A rotary switch has pairs of copper blades that cross its rotor and grip a fixed contact at each end. Behind each blade we need a spring that presses both ends inward with about 20 N, for 25,000 operations, warm and close to arcs.

From the rotor's axis and the pair's middle plane: the blade's outer face is 3.8 mm from the plane when closed and moves in 0.2 when open. The blade is 10 mm wide and touches the contacts, on its centre line, from about 24 mm radius outward, on both sides of the axis. The rotor's window is 10.2 mm wide and has a flat end face 7 mm from the plane, about 14 mm long each way. Two ribs, 3 mm long, narrow it to 7.8 at the middle; the spring has to locate on them. On one side of the plane the ribs are cut away from 2.7 to 6.3 mm, and all blades and springs go in there. The force must not reach the housing. Annual quantity 300,000.

Only 3.2 mm lies between blade and window end, which rules out coils and suits a leaf. I take hard 301 stainless strip, 0.61 × 10 mm and 48 mm long, cut and bent in a progressive die. It needs no plating and keeps its force when warm.

The flat middle lies on the window's end face. From 7.5 mm each side of the axis, an arm slopes 9 degrees to reach the blade near 24 mm. That is the fitted shape; the tool bends the arms 7 degrees further, so fitting presses each tip back 2 mm. With a 16.5 mm arm and the middle bowing between the bends, the rate is about 10 N/mm, which gives the 20 N.

Notches 1.2 mm deep fit the ribs and leave a 7.6 mm neck. There the stress is 20 × 16.5 / (7.6 × 0.61² / 6) = 700 MPa, which hard 301 strip carries. The bends have a 3 mm radius, about five thicknesses, so they do not crack.

The part in build123d (millimetres):

```python
"""Contact spring, in its fitted shape. Z = 0 is the window's end face, 7 mm from the pair's middle plane; Z points to the blade and Y runs along it."""

from math import asin, degrees, radians
from build123d import *

SEAT = 0.15
CONTACT_T = 3.04
SEAM = CONTACT_T / 2
SLOT_FLOOR = 7
RIB_L = 3
RIB_H = 1.2
BLADE_T = 2.28
BLADE_W = 10
LEAF_T, LEAF_L, LEAF_KNEE, LEAF_BEND_R = 0.61, 48, 7.5, 3
LEAF_RISE = SLOT_FLOOR - SEAM - BLADE_T - LEAF_T
LEAF_ANGLE = degrees(asin(LEAF_RISE / (LEAF_L / 2 - LEAF_KNEE)))


def both_sides(half):
    """The corners (x, y, radius) of an outline, from those of its +X half."""
    return half + [(-x, y, r) for x, y, r in reversed(half)]


def both_ends(half):
    return [(x, -y, r) for x, y, r in reversed(half)] + half


def outline(corners):
    with BuildSketch() as sketch:
        with BuildLine():
            FilletPolyline([c[:2] for c in corners], radius=[c[2] for c in corners], close=True)
        make_face()
    return sketch.sketch


def k_factor(radius, t):
    return 0.38 if radius <= t else 0.43 if radius <= 3 * t else 0.5


def allowance(angle, radius, t):
    return radians(angle) * (radius + k_factor(radius, t) * t)


def folded(flat, y, angle, radius, t):
    """The flat piece with all beyond the bend line at y folded up."""
    half = allowance(angle, radius, t) / 2
    base = flat.split(Plane((0, y - half, 0), z_dir=(0, -1, 0)))
    flange = flat.split(Plane((0, y + half, 0), z_dir=(0, 1, 0)))
    hinge = Axis((0, y - half, t + radius), (1, 0, 0))
    knee = Solid.revolve(base.faces().sort_by(Axis.Y)[-1], angle, hinge)
    return base + knee + (Pos(0, -2 * half) * flange).rotate(hinge, angle)


def folded_twice(flat, *bend):
    return folded(folded(flat, *bend).rotate(Axis.Z, 180), *bend)


def notched(length, tip_r):
    neck, edge = BLADE_W / 2 - RIB_H, RIB_L / 2 + SEAT
    return both_ends([(neck, edge, 0.3), (BLADE_W / 2, edge, 0.3), (BLADE_W / 2, length / 2, tip_r)])


LEAF_HALF, LEAF_BEND = notched(LEAF_L, 1.5), (LEAF_KNEE, LEAF_ANGLE, LEAF_BEND_R, LEAF_T)

with BuildPart() as flat:
    extrude(outline(both_sides(LEAF_HALF)), LEAF_T)

result = folded_twice(flat.part, *LEAF_BEND)
```
